A drone arm splits into two branches, and two of these parts, one above and one below, hold the joint together. Origin at the fork's centre; the root tube comes in along −x, and the branches leave at +55 and −55 degrees.

Tube clamps, 12 mm long, sit between the pair at 30 and 76 mm along the root, and at 38 and 74 mm along each branch. Every clamp has two M3 bolts, 14.5 mm either side of its tube's axis. The pair stands 40 mm apart. Each branch carries a rotor 345 mm out that lifts with 20 N. A bundle of wires and a 4 mm hose must pass through near the centre. A speed controller, 62 × 23 mm, lies on the upper one over the root tube. Low mass comes first. Yearly need: 2,400.

As long as tight clamps keep them from sliding on each other, two thin sheets 40 mm apart work like the flanges of a beam, so neither needs much thickness. At the inner root clamp the moment is 40 N × 228 mm = 9,120 N mm. Over 41.2 mm between sheet middles that is 221 N in each. Beside the bolt holes 33 mm of width remains, so the pull alone gives 221 / (33.2 × 1.21) = 5.5 MPa. From there to the first branch clamps, at x = 38 × cos 55° = 22 mm, nothing joins the sheets, so each also carries half of the 40 N by bending to and fro over 52 mm: 20 N × 26 mm = 520 N mm. On 33.2 × 1.21² / 6 = 8.1 mm³ that adds 64 MPa. The sum of about 70 MPa is well below the 240 MPa at which 6061-T6 yields.

I therefore cut it by laser from 1.21 mm 6061-T6 and anodise it. It is a Y with legs about 40 mm wide at their ends, enough for the bolts and for the speed controller. The legs run 9 mm past the last clamps' centres, which covers their 6 mm half length.

A 30 mm window at x = −4 mm lets wires and hose through. Two 22 mm holes in the branches and one of 18 mm ahead of the window take out idle metal. The outline is symmetrical, so one part serves above and below.

The part in CadQuery (millimetres):

```python
"""Fork plate."""

import math
import cadquery as cq

FORK_PLATE = 1.21
M3_CLEAR = 3.4
FORK_ANGLE = 55
FORK_ROOT_CLAMPS, FORK_BRANCH_CLAMPS = (30, 76), (38, 74)
FORK_LEG_W, FORK_LEG_END, FORK_WINDOW_D, FORK_WINDOW_AT = 40, 9, 30, -4
CLAMP_BOLT = 14.5  # each bolt from the tube's axis
SIDES = (1, -1)


def sin(degrees):
    return math.sin(math.radians(degrees))


def cos(degrees):
    return math.cos(math.radians(degrees))


def polar(radius, degrees):
    return radius * cos(degrees), radius * sin(degrees)


def turned(point, degrees):
    return point[0] * cos(degrees) - point[1] * sin(degrees), point[0] * sin(degrees) + point[1] * cos(degrees)


def mirrored_outline(half):
    return [*[(x, -y) for x, y in half], *half[::-1]]


FORK_LEGS = [(180, FORK_ROOT_CLAMPS), (FORK_ANGLE, FORK_BRANCH_CLAMPS), (-FORK_ANGLE, FORK_BRANCH_CLAMPS)]
FORK_BOLTS = [turned((s, side * CLAMP_BOLT), angle) for angle, places in FORK_LEGS for s in places for side in SIDES]

half_w = FORK_LEG_W / 2
tail, reach = FORK_ROOT_CLAMPS[1] + FORK_LEG_END, FORK_BRANCH_CLAMPS[1] + FORK_LEG_END
half = [(-tail, half_w), (-FORK_ROOT_CLAMPS[0] + 4, half_w), turned((reach, half_w), FORK_ANGLE), turned((reach, -half_w), FORK_ANGLE), (44, 18)]
plate = cq.Workplane("XY").polyline(mirrored_outline(half)).close().extrude(FORK_PLATE).edges("|Z").fillet(5)

holes = (
    cq.Workplane("XY")
    .pushPoints([(FORK_WINDOW_AT, 0)])
    .circle(FORK_WINDOW_D / 2)  # way for leads and hose
    .extrude(FORK_PLATE)
    .pushPoints([polar(sum(FORK_BRANCH_CLAMPS) / 2, side * FORK_ANGLE) for side in SIDES])
    .circle(11)
    .extrude(FORK_PLATE)
    .pushPoints([(27, 0)])
    .circle(9)
    .extrude(FORK_PLATE)
    .pushPoints(FORK_BOLTS)
    .circle(M3_CLEAR / 2)
    .extrude(FORK_PLATE)
)

result = plate.cut(holes)
```
